When a drone's battery is changed, two plugs are pushed up by hand into fixed sockets, with up to 100 N. This part fixes those sockets on top of a 2 mm aluminium plate. Their bodies are 12.5 mm across and 16 mm long, stand 15 mm apart, and point down through a slot in the plate; their upper ends should lie 12 mm above it, where heavy leads are soldered on. M3 screws come up through the plate in line with the sockets, 19 mm either side of the middle, and reach 6 mm above it. The sockets carry 60 A in hover and must stay insulated from the metal. Only 20 are needed a year.

Insulation rules out metal, and 20 pieces a year rule out a mould, so this is a small block printed from nylon powder.

It is 12 mm high, which puts the sockets' upper ends flush with its top and leaves the solder cups free. Two 12.8 mm bores leave 0.15 mm all round for adhesive. That bond has about 470 mm² per socket, so a 100 N push loads it with only 0.2 MPa.

The pitch of 15 mm leaves a 2.2 mm web between the bores, and a width of 17 mm leaves 2.1 mm outside them. At 47 mm long, with ends rounded to 6 mm, the block has room for a threaded insert at each end, 3 mm away from the nearest bore. The inserts go in from below. The plate then covers them, so a tightened screw can't pull them out.

The model, in OpenSCAD:

```openscad
// Socket holder. It fixes both sockets on the plate, whose top is z = 0.

$fn = 96;

SIDES = [1, -1];
INSERT_D = 4;
PLUG_D = 12.5;
PLUG_PITCH = 15;
HOLDER = [17, 47, 12];
HOLDER_SCREWS = [for (s = SIDES) s * 19];
eps = 0.01;

module hole(at, d, depth) {
    translate([at[0], at[1], at[2] - eps])
        cylinder(d = d, h = depth + 2 * eps);
}

module pad(size, radius) {
    linear_extrude(size[2])
        offset(r = radius)
            square([size[0] - 2 * radius, size[1] - 2 * radius], center = true);
}

difference() {
    pad(HOLDER, 6);
    for (s = SIDES)
        hole([0, s * PLUG_PITCH / 2, 0], PLUG_D + 0.3, HOLDER[2]);
    for (y = HOLDER_SCREWS)
        hole([0, y, 0], INSERT_D, HOLDER[2]);
}
```
